- The lower wall of a tapered box beam that carries a handling arm.
- Datum: the mounting flange's front face, on the beam's centre line.
- Side walls: inner faces 86 mm from the centre line at the flange, 52.8 mm at the end plate, 475 mm out. The beam is 120.65 mm high outside.
- A pivot cheek, 100 mm wide, is welded underneath from 370 mm outward.
- Up to 23 kN of push along the plate where the cable leaves.
- A 10 mm cable leaves downward 123 mm out, through a grommet for a 20 mm hole and an 8 mm wall.
- Underneath: a branch box with M4 screws at 233 mm, ±17 from the centre line; a cable clip with an M5 screw at 322 mm, 14 mm to one side.
- 40 a year.

This wall carries the arm's bending as a straight push, so it is a plain plate that fills the space between the sides. Its weakest section is at the cable's hole. There 155 mm of width less 20 leaves 135 × 7.94 mm, and 23 kN gives 21 MPa. Strength would allow less, but 7.94 mm suits the grommet and gives the small threads a useful length without weld nuts.

Laser cutting gives the taper directly. I choose mild steel because all edges are welded: to flange, sides and end plate, with the cheek below.

The 20 mm outlet lies on the centre line, where it takes equally from both halves. The M4 and M5 holes are made in a jig after welding, since the heat would shift and scale finished threads.

The model, in CadQuery:

```python
"""Root bottom.

x = 0 is the arm's slewing axis: the flange's front face lies at x = -151.8, and outward is -x. The plate's underside is z = 0.
"""

import math
import cadquery as cq

P8 = 7.94
SIDES = (-1, 1)
MAST_X = -50
BAR_T = 18.7
BLOCK_H = 45
RAIL_X = MAST_X - BAR_T
CARRIAGE_X = RAIL_X - BLOCK_H  # the carriage plate's back
CARRIAGE_T = 18.2
FLANGE_T = 18.6
STRIP = (30, 220, 1.3)  # two strips behind the flange, ground to the taper that sets the pivots plumb
FLANGE_X = CARRIAGE_X - CARRIAGE_T - STRIP[2] - FLANGE_T  # the root flange's front
ROOT_HALF = 94
ROOT_TAPER = 4
ROOT_END = -628
ROOT_OUTLET_X = -275
ROOT_SPLITTER_X = -385
ROOT_CLIP_X = -474
CLIP_REACH = 14
SPLITTER_SCREW_Y = 17
GROMMET_HOLE = 20


def root_half(x):
    """Half width over the root beam's sides."""
    return ROOT_HALF - (FLANGE_X - x) * math.tan(math.radians(ROOT_TAPER))


def mirrored(half):
    """An outline's points for y > 0, and back along their mirror image."""
    return [*half, *[(x, -y) for x, y in half[::-1]]]


def root_web():
    wall = P8 / math.cos(math.radians(ROOT_TAPER))
    return mirrored([(ROOT_END + 1, root_half(ROOT_END + 1) - wall), (FLANGE_X, ROOT_HALF - wall)])


plate = cq.Workplane("XY").polyline(root_web()).close().extrude(P8)
top = cq.Workplane("XY", origin=(0, 0, P8))
for points, d in [
    ([(ROOT_OUTLET_X, 0)], GROMMET_HOLE),
    ([(ROOT_CLIP_X, -CLIP_REACH)], 5),
    ([(ROOT_SPLITTER_X, s * SPLITTER_SCREW_Y) for s in SIDES], 4),
]:
    plate = plate.cut(top.pushPoints(points).circle(d / 2).extrude(-P8))

result = plate
```
